- Fixed plate of a motor's holding brake; springs press a friction disc against its rear face.
- Disc track: 62 to 79 mm across, pressed with 816 N; the plate takes 11.5 N m of the braking torque.
- Held at three points, radius 44.5, at 30, 150 and 270 degrees from +x (+y up): an M4 countersunk screw from the front, into a sleeve 8 mm across behind.
- A toothed hub, 57 mm across, turns in the middle and passes through at assembly.
- Winding wires lie about 4.5 mm ahead, so nothing may stand out in front.
- A cable trough, 32.4 mm wide, lies across the top, its underside 41 mm above the axis, and hooks over the front face.
- Outside limit: a 116 mm bore.
- 3,000 a year.

The plate is a friction face on three supports, so it must be flat and stiff. It is S235, laser-cut, drilled and countersunk, then ground on both faces to 4.75 mm.

The weakest span is the top one, where the notch for the trough leaves a strip 11.5 mm wide. Taken as a straight beam of 77 mm with a third of the load, it sees 272 × 77 / 8 = 2,620 N mm. Over 43 mm³ that is 61 MPa, about a quarter of yield.

The bore is 59 mm, 1 mm clear of the hub all round and inside the disc's track. The outside is 100 mm, which leaves 1 mm beyond the 9 mm countersinks at radius 44.5. These sink the screw heads flush with the front, away from the wires.

The notch is 32.6 mm wide, so the trough drops in with 0.1 mm a side.

CAD program (FreeCAD, mm):

```python
"""Counter plate."""

import math
import FreeCAD as App
import Part
from FreeCAD import Vector

THREADS = {4: (0.7, 3.3, 4.5), 5: (0.8, 4.2, 5.5), 6: (1, 5, 6.6), 8: (1.25, 6.8, 9)}
BRAKE_D = 100
DUCT_W = 32.4
DUCT_FLOOR = 41
DUCT_PLAY = 0.1
BRAKE_PCD, SLEEVE_ANGLES = 89, (30, 150, 270)
COUNTER_T = 4.75
COUNTER_BORE, COUNTERSINK_D = 59, 9


def polar(r, angle):
    return r * math.cos(math.radians(angle)), r * math.sin(math.radians(angle))


SLEEVE_HOLES = [polar(BRAKE_PCD / 2, a) for a in SLEEVE_ANGLES]


def brake_outline(bore, thickness):
    """A ring with a notch for the duct."""
    width = DUCT_W + 2 * DUCT_PLAY
    ring = Part.makeCylinder(BRAKE_D / 2, thickness)
    notch = Part.makeBox(width, BRAKE_D, thickness + 2, Vector(-width / 2, DUCT_FLOOR, -1))
    hole = Part.makeCylinder(bore / 2, thickness + 2, Vector(0, 0, -1))
    return ring.cut(notch).cut(hole)


plate = brake_outline(COUNTER_BORE, COUNTER_T)
hole_r = THREADS[4][2] / 2
sink_r = COUNTERSINK_D / 2
for x, y in SLEEVE_HOLES:
    # 90 degree countersink, open at the underside
    plate = plate.cut(Part.makeCylinder(hole_r, COUNTER_T + 2, Vector(x, y, -1)))
    plate = plate.cut(Part.makeCone(sink_r, hole_r, sink_r - hole_r, Vector(x, y, 0)))

result = plate
Part.show(result)
```
